The body of a 60 mm square servo motor holds the stator, whose rotor clears it by 0.35 mm, and the rear bearing; we need 20,000 a year. Measured back from the mounting face, a flange ends at 6 with a 55.57 mm spigot and M3 screws at ±26.5, ±16.3 from the axis; the stator is 55.04 across from 16.5 to 31.5, passes 1 N m, may run 80 K hot and has two 4 mm resin dogs 20 out, at 225° and 315°, from 40.9 to 43.5; the 22 x 7 bearing starts at 38.5 with a 1 mm spring behind. A cover with M3 screws at ±25.6, ±16.3 seals at 43.5, an encoder at 46 on a 28 mm pilot, a 32.6 x 19 socket 30.2 above the axis, centred at 31.2, and 8.5 mm screw heads pass the corners on a 70 circle. Seen from the rear, the socket has M2 screws 11.1 right at 34.95 and 11.1 left at 27.45, a 15.9 x 3.1 nose with three links that enters at 37.2, an M2.5 earth screw 10.4 left at 34.6 and a 1.8 mm earth receptacle 2.5 left at 26.7; the encoder has M3 screws 18.2 to each side of the axis.

The rotor gap decides the form: a cup, so that stator seat and bearing seat can be bored in one chucking. I die-cast it in A380, with 0.8° of draft outside and 1° inside, then paint it, and machine the seats and faces last. They stay bare: paint would spoil the fits and insulate the socket's earth terminal from the frame.

The stator seat is 55.00 mm, a 0.04 mm shrink fit against a shoulder at 31.5. Aluminium outgrows steel by 9 millionths per kelvin, so at 80 K the grip is nearly gone. Two pockets in the floor, 4.2 mm at their narrow end, then catch the dogs, at 1 / (2 × 0.02) = 25 N each.

The bearing bore is 22.01 mm, which lets the outer ring slide on its spring. Corner channels clear the screw heads by 0.3 mm and still leave 2.2 mm of wall to the stator at their roots; the flats have 1.9 mm. A raised pad gives the socket a flat seat, with a window for its links.

The model, in build123d:

```python
"""Frame, drawn as seen from the rear: Z runs back from the mounting face on the motor's axis, Y is up."""

import math
from build123d import *

FLANGE_T = 6
FLANGE_CORNER_D = 80
TIE_X, TIE_Y = 26.5, 16.3  # the flange's screws
SPIGOT_D, SPIGOT_FIT = 55.6, 0.03
LEAD_IN, STOCK, GATE_STOCK = 0.4, 0.5, 0.8
EDGE_BREAK, PAD_BREAK = 0.3, 0.2  # on the cut edges of flange and frame that a hand meets
FRAME_PARTING = FLANGE_T - 0.1
REAR_BEARING, REAR_BEARING_Z = (8, 12.5, 22, 7), 38.5
WAVE_GAP = 1
WAVE_SEAT_Z = REAR_BEARING_Z + REAR_BEARING[3] + WAVE_GAP
FRAME_END, FRAME_DRAFT = 43.5, 0.8
FRAME_HALF, CHANNEL_FLOOR, CHANNEL_WALL, CHANNEL_R, CORNER_R = 29.75, 20.2, 19.7, 4.5, 2.2
REAR_INSET = (FRAME_END - FLANGE_T) * math.tan(math.radians(FRAME_DRAFT))
PAD_W, PAD_TOP, PAD_END = 34.8, 30.2, 42.4
MOUTH_END, CAST_BORE_D, BORE_DRAFT = 11, 54.4, 1
WALL_Z, PLATFORM_D, PLATFORM_Z = 41.2, 48.6, 46
NECK_D, NECK_FRONT, NECK_END, NECK_HOLE, NECK_DRAFT = 28, 38, 48.5, 12, 4
WINDOW_W, WINDOW_DEPTH, EARTH_HOLE = 3.5, 5.2, 2  # ways for the socket's nose and the earth receptacle
JOURNAL_FIT = 0.005
CORE_Z = 16.5
CORE_L = 15
CORE_END = CORE_Z + CORE_L
STATOR_D = 55
DOG_D, DOG_H, DOG_R, DOG_PLAY = 4, 2.6, 20, 0.2  # two dogs clock the stator and take its torque when the frame is hot
PHASE_Z = 37.2
PHASE_PITCH = 6.4
RECEPTACLE_L = 4.8
WELL_FLOOR = 22.6
PHASE_PAD_Y = WELL_FLOOR - RECEPTACLE_L + 0.5
COVER_TIE_X = 25.6  # the cover's screws stand further in than the flange's, so that the cover has a wall round each
POWER_Y = 31.2
LUG_X = 11.1
LUG_Y = 3.75
BLOCK_Y = -2
CONTACT_PITCH = 5
EARTH_AT = (10.4, 3.4)
PLASTIC_DRAFT = 1
ENCODER_SCREW_R = 18.2
TAP_DRILL = {2: 1.6, 2.5: 2.05, 3: 2.5}
DRILL_POINT = 140
TIE_TAP = (3, 7.5, 9)
LUG_TAP = (2, 3.6, 4.2)
MAX_Z = (Align.CENTER, Align.CENTER, Align.MAX)


def polar(radius, angle):
    return radius * math.cos(math.radians(angle)), radius * math.sin(math.radians(angle))


def slope(length, angle):
    return length * math.tan(math.radians(angle))


def corners(x, y):
    return [(x, y), (-x, y), (-x, -y), (x, -y)]


TIES, COVER_TIES = corners(TIE_X, TIE_Y), corners(COVER_TIE_X, TIE_Y)
DOGS = [polar(DOG_R, angle) for angle in (225, 315)]
PHASE_PADS = [(k * PHASE_PITCH, PHASE_PAD_Y) for k in (1, 0, -1)]
LUG_SCREWS = [(-LUG_X, LUG_Y), (LUG_X, -LUG_Y)]
CONTACTS = [(x, BLOCK_Y + y) for x, y in corners(CONTACT_PITCH / 2, CONTACT_PITCH / 2)]  # W, V, U, earth
TAILS = [(x, PHASE_Z - POWER_Y) for x, _ in PHASE_PADS]  # W, V, U
EARTH_PIN = CONTACTS[3]
ENCODER_SCREWS = [(ENCODER_SCREW_R, 0), (-ENCODER_SCREW_R, 0)]
PAD_PLANE = Plane(origin=(0, PAD_TOP, POWER_Y), x_dir=(-1, 0, 0), z_dir=(0, 1, 0))  # the power socket's seat


def half_section(points):
    """A face of (radius, z) points, to revolve about Z."""
    with BuildSketch(Plane.XZ) as sketch:
        with BuildLine():
            Polyline(*points, close=True)
        make_face()
    return sketch.sketch


def stepped_square(z, quadrant):
    """A section at z that is symmetric both ways, from one quadrant's (x, y, corner radius), side to top."""
    upper = quadrant + [(-x, y, r) for x, y, r in reversed(quadrant)]
    points = upper + [(-x, -y, r) for x, y, r in upper]
    with BuildSketch(Plane.XY.offset(z)) as sketch:
        Polygon(*[(x, y) for x, y, _ in points], align=None)
        for x, y, radius in points:
            fillet(sketch.vertices().sort_by_distance((x, y, 0))[0], radius)
    return sketch.sketch


def frame_section(z, inset=0.0):
    """The frame's outline, with a channel at each corner for the mounting screws and their key."""
    half, floor, wall, corner = FRAME_HALF - inset, CHANNEL_FLOOR - inset, CHANNEL_WALL - inset, CORNER_R - inset
    return stepped_square(z, [(half, floor, corner), (wall, floor, CHANNEL_R + inset), (wall, half, corner)])


def drafted(sketch, height, angle):
    """A level sketch, extruded up or down by height; its walls lean in by the angle of draft."""
    prisms = []
    for outline in sketch.faces():
        with BuildPart() as prism:
            extrude(outline, height, dir=(0, 0, 1))
            walls = [face for face in prism.faces() if face.bounding_box().size.Z > 0.01]
            draft(walls, Plane.XY.offset(outline.center().Z), math.copysign(1, height) * angle)
        prisms.append(prism.part)
    return prisms


def tapped_hole(thread, depth, drilled):
    """What drill and tap take out of a blind hole, from z = 0 down."""
    core = TAP_DRILL[thread] / 2
    point = drilled + slope(core, 90 - DRILL_POINT / 2)
    with BuildPart() as hole:
        revolve(half_section([(0, 0), (thread / 2, 0), (thread / 2, -depth), (core, -depth), (core, -drilled), (0, -point)]), Axis.Z)
    return hole.part


def drafted_pin(diameter, length, angle=PLASTIC_DRAFT / 2):
    """A core pin from z = 0 down, of that diameter at its tip."""
    with BuildPart() as pin:
        Cone(diameter / 2, diameter / 2 + slope(length, angle), length, align=MAX_Z)
    return pin.part


def frame_casting():
    """The frame as it leaves the die: a cup whose floor carries the rear bearing."""
    front, neck, seat = FLANGE_T - GATE_STOCK, NECK_D / 2, REAR_BEARING[2] / 2 - STOCK
    floor = CAST_BORE_D / 2 - slope(WALL_Z - front, BORE_DRAFT)
    with BuildPart() as frame:
        add(drafted(frame_section(FRAME_PARTING), FRAME_END + STOCK - FRAME_PARTING, FRAME_DRAFT))
        add(drafted(frame_section(FRAME_PARTING), front - FRAME_PARTING, FRAME_DRAFT))
        # pad for the power socket
        with BuildSketch(Plane.XY.offset(FRAME_PARTING)):
            with Locations((0, PAD_TOP + GATE_STOCK)):
                Rectangle(PAD_W + REAR_INSET, 2.5, align=(Align.CENTER, Align.MAX))
        extrude(amount=PAD_END - FRAME_PARTING, taper=FRAME_DRAFT)
        # encoder platform and bearing neck
        revolve(half_section([(0, FRAME_END), (PLATFORM_D / 2 + STOCK + 0.1, FRAME_END), (PLATFORM_D / 2 + STOCK - 0.1, PLATFORM_Z + STOCK),
                              (neck + STOCK + 0.1, PLATFORM_Z + STOCK), (neck + STOCK - 0.1, NECK_END + STOCK), (0, NECK_END + STOCK)]), Axis.Z)
        # the core
        revolve(half_section([(0, front), (CAST_BORE_D / 2, front), (floor, WALL_Z), (neck + slope(WALL_Z - NECK_FRONT, NECK_DRAFT), WALL_Z),
                              (neck, NECK_FRONT), (seat + 0.25, NECK_FRONT), (seat - 0.25, WAVE_SEAT_Z - STOCK), (NECK_HOLE / 2 + 0.3, WAVE_SEAT_Z - STOCK),
                              (NECK_HOLE / 2, NECK_END + STOCK), (0, NECK_END + STOCK)]), Axis.Z, mode=Mode.SUBTRACT)
        for z, radius in ((WALL_Z, 0.8), (FRAME_END + STOCK, 0.5), (PLATFORM_Z + STOCK, 0.5), (WAVE_SEAT_Z - STOCK, 0.5)):
            fillet([e for e in frame.edges().filter_by(GeomType.CIRCLE) if e.is_closed and abs(e.center().Z - z) < 0.01], radius)
        with Locations(*[Location((x, y, WALL_Z), (180, 0, 0)) for x, y in DOGS]):
            add(drafted_pin(DOG_D + DOG_PLAY, DOG_H, NECK_DRAFT), mode=Mode.SUBTRACT)
    return frame.part


def frame_bore():
    """The mouth for the flange's spigot and the stator's seat, (radius, z) from the front."""
    mouth, seat = SPIGOT_D / 2, STATOR_D / 2
    return [(mouth + LEAD_IN, FLANGE_T), (mouth, FLANGE_T + 2 * LEAD_IN), (mouth, MOUTH_END), (seat, MOUTH_END + 1), (seat, CORE_END), (seat - 1.5, CORE_END)]


def frame_bearing_bore():
    """The rear bearing's seat, in which the outer ring slides."""
    seat = REAR_BEARING[2] / 2 + JOURNAL_FIT
    return [(seat + LEAD_IN, NECK_FRONT), (seat, NECK_FRONT + LEAD_IN), (seat, WAVE_SEAT_Z), (NECK_HOLE / 2, WAVE_SEAT_Z)]


def frame_rear():
    """Turned outline of the rear: neck, platform and gasket face."""
    neck, platform = (NECK_D - SPIGOT_FIT) / 2, PLATFORM_D / 2
    return [(NECK_HOLE / 2 - 1, NECK_END), (neck - LEAD_IN, NECK_END), (neck, NECK_END - LEAD_IN), (neck, PLATFORM_Z), (platform - LEAD_IN, PLATFORM_Z),
            (platform, PLATFORM_Z - LEAD_IN), (platform, FRAME_END), (FLANGE_CORNER_D / 2 - 3, FRAME_END)]


with BuildPart() as frame:
    add(frame_casting())
    revolve(half_section(frame_rear() + [(frame_rear()[-1][0], FLANGE_T), (frame_rear()[0][0], FLANGE_T)]), Axis.Z, mode=Mode.INTERSECT)
    for bore in (frame_bore(), frame_bearing_bore()):
        revolve(half_section([(0, bore[0][1]), *bore, (0, bore[-1][1])]), Axis.Z, mode=Mode.SUBTRACT)
    split(bisect_by=PAD_PLANE, keep=Keep.BOTTOM)
    chamfer(frame.faces().sort_by(Axis.Z)[0].outer_wire().edges().filter_by_position(Axis.Y, -FRAME_HALF, FRAME_HALF), EDGE_BREAK)
    chamfer(frame.faces().sort_by(Axis.Y)[-1].edges(), PAD_BREAK)
    with BuildSketch(PAD_PLANE):  # the window for the socket's nose
        with Locations(TAILS[1]):
            SlotCenterToCenter(2 * PHASE_PITCH, WINDOW_W)
    extrude(amount=-WINDOW_DEPTH, mode=Mode.SUBTRACT)
    with Locations(*[Location((x, y, FLANGE_T), (180, 0, 0)) for x, y in TIES], *[Location((x, y, FRAME_END)) for x, y in COVER_TIES]):
        add(tapped_hole(*TIE_TAP), mode=Mode.SUBTRACT)
    with Locations(*[PAD_PLANE.location * Pos(x, y) for x, y in LUG_SCREWS]):
        add(tapped_hole(*LUG_TAP), mode=Mode.SUBTRACT)
    with Locations(PAD_PLANE.location * Pos(*EARTH_AT)):
        Cylinder(2.5 / 2, 8, align=MAX_Z, mode=Mode.SUBTRACT)
    with Locations(PAD_PLANE.location * Pos(*EARTH_PIN)):
        Cylinder(EARTH_HOLE / 2, 4, align=MAX_Z, mode=Mode.SUBTRACT)
    with Locations(*[(x, y, PLATFORM_Z) for x, y in ENCODER_SCREWS]):
        Cylinder(3 / 2, 6, align=MAX_Z, mode=Mode.SUBTRACT)

result = frame.part
```
